A robot's upper arm is a tube in two lengths, welded end to end. This is the outer length, which carries the elbow. Distances run from the weld seam.

- Inner length: 6061 aluminium, 156 mm outside, 142 mm bore, with a recess 149 mm across and 10 mm deep in its end.
- Elbow casting: a spigot 142.8 mm across and 17 mm long, whose shoulder meets the tube's end at 382 mm. It has twelve M5 threads 8.5 mm from the shoulder, at 15° and every 30°. The casting is 154 mm outside.
- A rubber band, 17 mm wide, covers those screws on a seat 151.6 mm across.
- Hose straps 22 mm wide go round at the seam (156 mm) and at 291 mm (154 mm).
- A wire bundle runs inside, clipped to the wall.
- Bending: up to 1260 Nm at the seam and 700 Nm at the elbow.
- 300 a year.

The tube must weld to 6061, so it is 6061-T6 too, turned from tube; both ends need true seats anyway.

At the seam a lip 148.9 mm across and 9.5 mm long slips into the recess. It lines up the two lengths and backs the weld, which fills a 1.8 mm bevel. Even if only those 1.8 mm bear, 1260 Nm over 33,200 mm³ is 38 MPa, low enough for aluminium softened by welding.

The bore stays at 142 mm. Outside, the tube keeps 156 mm for 70 mm past the seam, tapers to 154 mm at 260 mm, and then runs straight to the elbow. Both straps so lie on cylinders.

The last 18 mm are bored to 143 mm for the spigot. Under the band 4.3 mm of wall remain, enough for twelve countersunk M5 screws whose heads lie below the rubber. The holes are drilled after welding, so the weld's pull can't turn one end against the other.

The part in build123d (millimetres):

```python
"""Upper tube, outer length. z = 0 is the far end of the inner length, so the weld seam lies at z = 270 and the elbow's end at z = 652."""

import math
from dataclasses import dataclass, replace
from build123d import *

UPPER_ARM = 862.0
UPPER_ARM_OFFSET = 260
PITCH = {3: 0.5, 4: 0.7, 5: 0.8, 6: 1, 8: 1.25, 10: 1.5, 16: 2}
CLEARANCE = {3: 3.4, 4: 4.5, 5: 5.5, 6: 6.6, 8: 9, 10: 11, 12: 14, 16: 18}
SUNK_HEAD = 2.24  # ISO 10642 head, in thread diameters
LEAD_IN = 0.5
SLIP = 0.12
SEAM = 2  # between a housing's mouth and the next link
BAND_T = 1.2
HEAD_SINK = 0.3  # of radial screws under the band
BOSS_H = 6  # cable boss of an output flange
TUBE_BEARING_W = 4
NUT_H = 4.5
SHIELD_T = 9.5
STANDOFF_H = 10
BOARD_T = 1.6
SHAFT_END = 4.5
GEAR_EFFICIENCY = (0.75, 0.5)  # warm, cold
TOP_EMF = 42  # volts peak between two phases at a joint's top speed: what the motors are wound for


@dataclass(frozen=True)
class Encoder:
    """A magnetic nonius ring and its reader, whose pole width fixes the tracks"""
    reader: str
    pole: float
    rows: float  # from the master track in to the nonius track
    pairs: int  # of poles on the master track: 16, 32 or 64
    inside: float
    outside: float

    @property
    def master_r(self):
        return self.pairs * self.pole / math.pi

    @property
    def reader_r(self):
        return self.master_r - self.rows / 2


MU150 = ("iC-MU150", 1.5, 3.6)
MU200 = ("iC-MU200", 2, 4)


@dataclass(eq=False)
class Size:
    """A joint size. Heights run along the axis from the housing's mouth inward."""
    name: str
    d: float  # outside
    band: float  # width of the band, and depth of the socket under it
    wall: float
    gear: int  # catalogue size of the strain wave gear
    ratio: int  # as sold; with the flexspline held and the ring as output, the motor makes one turn more
    gear_d: float
    spline_d: float
    pitch_d: float
    fixed_circle: float
    output_circle: float
    ring: tuple  # outer ring from, to
    brim: float  # back of the flexspline
    seat: float  # shoulder in the housing
    wave_w: float
    seal_w: float
    spigot_d: float
    ledge: float  # width of a socket's floor
    count: int  # radial screws
    screw: int
    lengths: tuple  # gear screws, keeper screws, output screws
    radial: tuple  # countersunk screws at a tube: thread, length
    wedge: tuple  # cone-point set screws at an output flange: thread, length
    dowel: int
    tube_seat: float
    tube_spigot_wall: float
    carrier_d: float
    stator_d: float
    rotor_d: float
    stack: float
    turns: float  # height of the end turns
    shield_screw: int
    notch: float  # width of the way for the motor leads
    bearing: tuple  # name, bore, outside
    shaft: tuple  # bore, seal land, rotor seat, collar
    cable_tube: tuple  # bore, outside
    tube_bearing: tuple  # name, bore, outside
    bundle: float  # of the bus wires in the cable tube
    clutch: tuple  # on the shaft: seat of the brake star, across its flats, thread of the nut
    star_t: float
    star_top: float  # above the end turns
    tooth_w: float  # of the star
    washer: tuple  # between star and disc spring: outside of both, thickness
    spring_h: float  # as fitted
    brake: tuple  # radius of the pin's place, pin, nose thread, solenoid across, solenoid high
    nose_pitch: float
    encoders: tuple  # of the motor, of the output
    heat_block: tuple  # under the bridge: x, y, long, wide
    board_d: float
    ratings: tuple  # lasting and peak torque, speed
    grams: tuple  # gear, stator, rotor, solenoid
    floor_sink: float = 2  # of the carrier's floor, under the housing's shoulder
    holding: float = 0  # torque at standstill that the motor holds for long, where that is more than the gear's lasting torque

    def __post_init__(self):
        self.r = self.d / 2
        self.gear_bore = self.gear_d + SLIP
        self.socket_floor = -SEAM - self.band
        self.floor = self.seat - self.floor_sink
        self.stack_from = self.floor + 1 + self.turns
        self.stack_to = self.stack_from + self.stack
        self.star = self.stack_to + self.turns + self.star_top - self.star_t
        self.nut = self.star + self.star_t + self.washer[1] + self.spring_h
        self.shield = self.nut + NUT_H + 0.5
        self.shield_top = self.shield + SHIELD_T
        self.board = self.shield_top + STANDOFF_H
        self.tube_from = self.socket_floor - BOSS_H + 2
        self.tube_to = self.board + BOARD_T + 1.4
        self.tube_step = self.shield_top + SHAFT_END - TUBE_BEARING_W
        self.shield_seat = max(self.stator_d + 3, 2 * self.brake[0] + self.brake[2] + 2)  # clears the stator, and leaves a wall beside the solenoid's thread
        self.shield_circle = (self.carrier_d + self.shield_seat) / 2
        self.wave_seat = self.bearing[1] + 2
        self.hub_seat = self.bearing[1] - 1
        self.motor_torques = [max(torque, self.holding) / (self.ratio + 1) / share for torque, share in zip(self.ratings, GEAR_EFFICIENCY)]
        self.kt = math.sqrt(1.5) * TOP_EMF / math.radians(self.ratings[2] * (self.ratio + 1))
        self.amps = round(self.motor_torques[0] / self.kt)


LARGE = Size("Large", d=184, band=20, wall=5, gear=40, ratio=120, gear_d=170, spline_d=135, pitch_d=102, fixed_circle=158, output_circle=122,
             ring=(19, 46), brim=51, seat=61, wave_w=17, seal_w=8, spigot_d=146, ledge=11, count=12, screw=6, lengths=(55, 40, 25),
             radial=(6, 16), wedge=(10, 20), dowel=5, tube_seat=170, tube_spigot_wall=10, carrier_d=144, stator_d=124, rotor_d=76,
             stack=34, turns=7, shield_screw=4, notch=16, bearing=("6808", 40, 52), shaft=(28, 45, 48, 60), cable_tube=(22.3, 26.9),
             tube_bearing=("6705", 25, 32), bundle=6, clutch=(48, 46, 45), star_t=1.5, star_top=5, tooth_w=18, washer=(70, 1), spring_h=1.7, brake=(43, 8, 12, 20, 24),
             nose_pitch=1, encoders=(Encoder(*MU150, 64, 50, 64.5), Encoder(*MU200, 32, 25, 44.5)), heat_block=(-5, 44, 36, 16), board_d=116,
             ratings=(586, 802, 120), grams=(5100, 2700, 750, 50))
MEDIUM = replace(LARGE, name="Medium", d=154, band=17, wall=4.5, gear=32, ratio=100, gear_d=142, spline_d=110, pitch_d=82, fixed_circle=132,
                 output_circle=100, ring=(14, 38), brim=42, seat=50, wave_w=14, seal_w=7, spigot_d=122, ledge=9, screw=5,
                 lengths=(45, 35, 20), radial=(5, 12), wedge=(8, 16), dowel=4, tube_seat=143, tube_spigot_wall=9, carrier_d=120,
                 stator_d=100, rotor_d=68, stack=40, turns=6, floor_sink=8, star_top=4, bundle=4, ratings=(281, 433, 150), holding=351, grams=(2900, 1500, 600, 50))


@dataclass(eq=False)
class Housing:
    """An elbow-shaped casting. Its mouth lies on z = 0, and its side port points along x at height length."""
    size: Size
    length: float
    port: float
    blend: float  # radius in the crook
    opening: float  # radius of the hole under the cap
    cap: float = 0  # a cap over the outer corner: its distance from the crossing of the axes
    lid: float = 0  # or a sloping lid of this height
    tube: bool = False  # the port is a spigot for a tube, else a socket for an output flange
    drive: bool = True  # the mouth takes a drive, else an output flange
    belly: float = 0  # by which the bend swells between its two ends, on the radius


BASE_HOUSING = Housing(LARGE, 128, UPPER_ARM_OFFSET - SEAM - 128, 14, 78, lid=18)
SHOULDER_HOUSING = Housing(LARGE, BASE_HOUSING.length, 116, 20, 68, cap=86, tube=True, belly=26)
ELBOW_HOUSING = Housing(MEDIUM, 106, 94, 15, 57, cap=38, tube=True)
UPPER_TUBE = UPPER_ARM - SHOULDER_HOUSING.port - ELBOW_HOUSING.port
UPPER_FLARE, UPPER_WAIST, UPPER_BORE = 270, 156, 142
LAP, WELD_BEVEL = 10, 1.8  # each tube is two turned lengths, as the lathe takes 500; they are welded in a V on a backing lip, under a strap
Z = Vector(0, 0, 1)
FLIP = Rot(180, 0, 0)


def frame(origin, x, z):
    return Plane(origin=origin, x_dir=x, z_dir=z).location


def polar(r, angle, z=0.0):
    return Vector(r * math.cos(math.radians(angle)), r * math.sin(math.radians(angle)), z)


def spaced(count, shift=0.0):
    """Angles round a circle, shifted by a share of their pitch."""
    return [360 / count * (k + shift) for k in range(count)]


@dataclass
class ArcTo:
    """In a profile: an arc from the corner before. A positive radius turns clockwise, with r to the right and z up."""
    r: float
    z: float
    radius: float


def corners(profile):
    """A turned profile of (r, z), (r, z, chamfer) and ArcTo, as (r, z, radius of the arc that ends there)."""
    flat = [Vector(p.r, p.z) if isinstance(p, ArcTo) else Vector(*p[:2]) for p in profile]
    out = []
    for k, (p, here) in enumerate(zip(profile, flat)):
        if isinstance(p, ArcTo) or len(p) == 2:
            out.append((here.X, here.Y, getattr(p, "radius", 0)))
        else:
            ends = [here + (near - here).normalized() * p[2] for near in (flat[k - 1], flat[(k + 1) % len(flat)])]
            out += [(end.X, end.Y, 0) for end in ends]
    return out


def half_section(profile):
    points = corners(profile)
    with BuildSketch(Plane.XZ, mode=Mode.PRIVATE) as section:
        with BuildLine():
            for a, b in zip(points[-1:] + points, points):
                if b[2]:
                    RadiusArc(a[:2], b[:2], b[2])
                else:
                    Line(a[:2], b[:2])
        make_face()
    return section.sketch


def turned(profile):
    with BuildPart(mode=Mode.PRIVATE) as part:
        revolve(half_section(profile), Axis.Z)
    return part.part


@dataclass
class Holes:
    """Like holes. Each place lies on the surface, with z pointing out of it; depth is that of the full diameter."""
    name: str
    places: list
    d: float
    depth: float
    kind: str = "drill"  # or "tap", "ream"
    through: bool = False
    counterbore: tuple = ()  # diameter, depth
    countersink: float = 0
    pitch: float = 0  # if not coarse

    @property
    def lead(self):
        return self.pitch or PITCH[self.d]

    @property
    def drill(self):
        return round(self.d - 0.2, 1) if self.kind == "ream" else round(self.d - self.lead, 2) if self.kind == "tap" else self.d

    @property
    def drill_depth(self):
        return self.depth + (0 if self.through or self.kind == "drill" else 1 if self.kind == "ream" else 3 * self.lead)

    def cutter(self):
        r, core, over = self.d / 2, self.drill / 2, 0.5
        mouth = [(r, over)]
        if self.counterbore:
            wide, deep = self.counterbore
            mouth = [(wide / 2, over), (wide / 2, -deep), (r, -deep)]
        if self.countersink:
            mouth = [(self.countersink / 2 + over, over), (r, r - self.countersink / 2)]
        if self.through:
            end = [(r, -self.depth - over), (0, -self.depth - over)]
        else:
            end = [(r, -self.depth), (core, -self.depth)] * (self.kind != "drill") + [(core, -self.drill_depth), (0, -self.drill_depth - 0.6 * core)]
        return turned([(0, over), *mouth, *end])


def bores(*patterns):
    """The solids that these holes take away."""
    return [cutter.moved(place) for holes in patterns for cutter in [holes.cutter().solid()] for place in holes.places]


def radial(r, z, angles):
    return [frame(polar(r, a, z), Z, polar(1, a)) for a in angles]


def moved(holes, place):
    return replace(holes, places=[place * p for p in holes.places])


def radial_angles(s):
    return spaced(s.count, 0.5)


def tube_screw_holes(s):
    """Countersunk, under a band, in a tube whose face is z = 0."""
    r = s.r - BAND_T
    return Holes("radial screws", radial(r, -s.band / 2, radial_angles(s)), CLEARANCE[s.radial[0]], r - s.tube_seat / 2, through=True,
                 countersink=SUNK_HEAD * s.radial[0] + 2 * HEAD_SINK)


def tube_mouth(s, z, way):
    """A tube's socket with its band groove, from inside to outside; way points into the tube."""
    seat, deep = s.tube_seat / 2, z + way * (s.band + 1)
    return [(seat, deep), (seat, z, LEAD_IN), (s.r - BAND_T, z), (s.r - BAND_T, z + way * s.band), (s.r, z + way * s.band)]


def lap_r(outside, bore):
    return (outside + bore) / 4


def upper_tube_profile():
    lap, s = lap_r(UPPER_WAIST, UPPER_BORE) - SLIP / 2, MEDIUM
    return [(UPPER_BORE / 2, UPPER_FLARE - LAP + 0.5), (lap, UPPER_FLARE - LAP + 0.5, LEAD_IN), (lap, UPPER_FLARE), (UPPER_WAIST / 2, UPPER_FLARE, WELD_BEVEL),
            (UPPER_WAIST / 2, UPPER_FLARE + 70), (s.r, 530), *tube_mouth(s, UPPER_TUBE, -1)[::-1], (UPPER_BORE / 2, UPPER_TUBE - s.band - 2)]


def tube_holes(s, z, way):
    return moved(tube_screw_holes(s), Pos(0, 0, z) * (FLIP if way > 0 else Location()))


profile = upper_tube_profile()
holes = tube_holes(MEDIUM, UPPER_TUBE, -1)

with BuildPart() as tube:
    revolve(half_section(profile), Axis.Z)
    add(bores(holes), mode=Mode.SUBTRACT)

result = tube.part
```
